Two identical booms carry an antenna's dipole rods and act as its feed line. Origin: rear-end centre; "inner" faces the other boom; mm.

- Rods, up to Ø10, alternate top and bottom, first on top, 4 inward, at 120 + 736.5(1 − 0.852ⁿ), n = 0 to 19. Countersunk screws come from the opposite face: M4 for the first eleven, M3 after.
- Wedge: M5 crosswise at 10 and 30, 3.5 up.
- Outer side: M4 lock screw at 52; M3 cap screw at 837.
- Spacers, 4 inward: M3 on top at 174, 191, 600; below at 174, 600.
- Link: M3 below at 4.
- Front end at 842.5. Inside it a feed block, 12 high, 6 thick, hangs from a countersunk M3 on top at 830, 4 inward. Its Ø6 boss pokes through the inner side at 837.
- A 4.1 coax runs inside.
- 3.1 N·m at the box. Bare contact.
- 400 yearly.

The coax and the feed block need a hollow boom, and the rods need flat seats. Stock square tube in aluminium 6063-T6, 20 × 20 × 3 mm, gives both. The 3 mm wall holds six turns of an M3 thread, and the 14 mm inside takes the 12 mm block.

Each tube is sawn to 842.5 mm, then drilled, tapped and countersunk from one datum. All holes belong to one pattern, so the second boom is the first turned over and no left and right versions exist.

The rod screws pass through both walls and draw each rod onto the far face. The feed block's boss slides in along a 6.4 mm slot, open at the front end.

Under its own weight and the rods', the full section bears 3.1 N·m / 1,013 mm³ = 3 MPa at the box. The boom weighs 0.46 kg; solid bar would weigh twice that. A conducting conversion coat protects the metal without insulating its contacts.

CAD program (CadQuery, mm):

```python
"""Boom. Its rear end lies at x = 100: take 100 off each x to get the brief's places. Inward is +y."""

import cadquery as cq

CLEAR = {3: 3.4, 4: 4.5, 5: 5.5, 6: 6.6}
SUNK_HEAD = {3: 6.72, 4: 8.96}  # ISO 10642
TUBE_PLAY = 0.4
CROSS_SCREW_X = 152
BOOM = 20
BOOM_WALL = 3
BOOM_START = 100
BOOM_END = 942.5
BOOM_SCREWS_X, BOOM_SCREW_Z, LINK_TAG_X, FEED_X = (110, 130), 3.5, 104, 937  # the screws leave the coax a lane of 9 x 8
FEED_SCREW_X = 930
FEED_BOSS_D = 6
TAU = 0.852
FIRST_X = 220
FIRST_GAP = 109
ROD_Y = 4
ROD_D = [10] * 6 + [8] * 5 + [6] * 7 + [5] * 2
ROD_X = [round(FIRST_X + FIRST_GAP * (1 - TAU**n) / (1 - TAU), 1) for n in range(len(ROD_D))]
ROD_SCREW = [(4, 30) if d > 6 else (3, 25) for d in ROD_D]
REAR_SPACER_X = (274, 291)
FRONT_SPACER_X = 700


def rod_side(n):
    return 1 if n % 2 == 0 else -1


BOOM_SPACER_HOLES = {1: (*REAR_SPACER_X, FRONT_SPACER_X), -1: (REAR_SPACER_X[0], FRONT_SPACER_X)}

# Outer faces of the tube; local y points to -y on the bottom
top = cq.Workplane("XY", origin=(0, 0, BOOM / 2))
bottom = cq.Workplane(cq.Plane(origin=(0, 0, -BOOM / 2), xDir=(1, 0, 0), normal=(0, 0, -1)))
flank = cq.Workplane("XZ", origin=(0, -BOOM / 2, 0))
faces = {1: top, -1: bottom}

boom = (
    cq.Workplane("YZ", origin=(BOOM_START, 0, 0))
    .rect(BOOM, BOOM)
    .rect(BOOM - 2 * BOOM_WALL, BOOM - 2 * BOOM_WALL)
    .extrude(BOOM_END - BOOM_START)
)

for n, x in enumerate(ROD_X):
    side = -rod_side(n)
    screw = ROD_SCREW[n][0]
    boom = (
        boom.copyWorkplane(faces[side])
        .pushPoints([(x, side * ROD_Y)])
        .cskHole(CLEAR[screw], SUNK_HEAD[screw], 90)
    )

for side, places in BOOM_SPACER_HOLES.items():
    boom = (
        boom.copyWorkplane(faces[side])
        .pushPoints([(x, side * ROD_Y) for x in places])
        .hole(3, BOOM_WALL)
    )

boom = boom.copyWorkplane(bottom).pushPoints([(LINK_TAG_X, 0)]).hole(3, BOOM_WALL)

boom = (
    boom.copyWorkplane(flank)
    .pushPoints([(x, BOOM_SCREW_Z) for x in BOOM_SCREWS_X])
    .hole(CLEAR[5])
)

for x, d in (CROSS_SCREW_X, CLEAR[5]), (FEED_X, 3):  # these screws end in the outer wall
    boom = boom.copyWorkplane(flank).pushPoints([(x, 0)]).hole(d, BOOM_WALL)

boom = (
    boom.copyWorkplane(top)
    .pushPoints([(FEED_SCREW_X, ROD_Y)])
    .cskHole(CLEAR[3], SUNK_HEAD[3], 90, BOOM_WALL)
)

feed_slot_d = FEED_BOSS_D + TUBE_PLAY
feed_slot = (
    cq.Workplane("XZ", origin=(BOOM_END, BOOM / 2, 0))
    .slot2D(2 * (BOOM_END - FEED_X) + feed_slot_d, feed_slot_d)
    .extrude(BOOM_WALL)
)
boom = boom.cut(feed_slot)

result = boom
```
